A 2.3 kg desktop robot walks indoors on tables and smooth floors, often with its whole weight (22 N) on one foot. This part is what touches the floor. Above it lies a flat metal foot plate, 98 x 58 mm with 3 mm corner radii, with eight openings, about 1750 mm² in all, and with screw ends flush with its underside. Round the plate runs a hard plastic rim, 102 x 62 mm outside, whose lower edge is level with the plate's underside and must stay off the floor while the foot is flat. The foot must neither slip nor rock, and a worn part should be replaceable. The number needed is 50 a year.

Grip and a flat stand come from a thin, even layer over the largest area. I use 1 mm self-adhesive rubber sheet, cut to outline. A moulded tread would need a mould and would gain nothing on smooth floors.

The pad follows the plate, 98 x 58 mm with 3 mm corners. Under the openings it carries next to nothing, which leaves about 3930 of its 5680 mm² to bear. The pressure under 22 N is then about 0.0056 MPa, so the rubber hardly compresses and the foot does not rock.

At 1 mm the pad holds the plastic rim 1 mm off the floor. The rim reaches 2 mm past the pad, so it touches only when the foot has tipped about 27°. The sheet has no holes. It closes the plate's openings from below and covers the screw ends. A worn pad is peeled off and a new one stuck on.

The model, in CadQuery:

```python
"""Sole pad."""

import cadquery as cq

SOLE_DOWN = 32.0
FOOT_W = 31.0
HEEL = -50.0
TOE = 52.0
FOOT_R = 5.0
SOLE_T, SOLE_INSET = 1.0, 2.0

pad = (
    cq.Workplane("XY", origin=(0, (HEEL + TOE) / 2, -SOLE_DOWN))
    .rect(2 * (FOOT_W - SOLE_INSET), TOE - HEEL - 2 * SOLE_INSET)
    .extrude(SOLE_T)
    .edges("|Z")
    .fillet(FOOT_R - SOLE_INSET)
)

result = pad
```
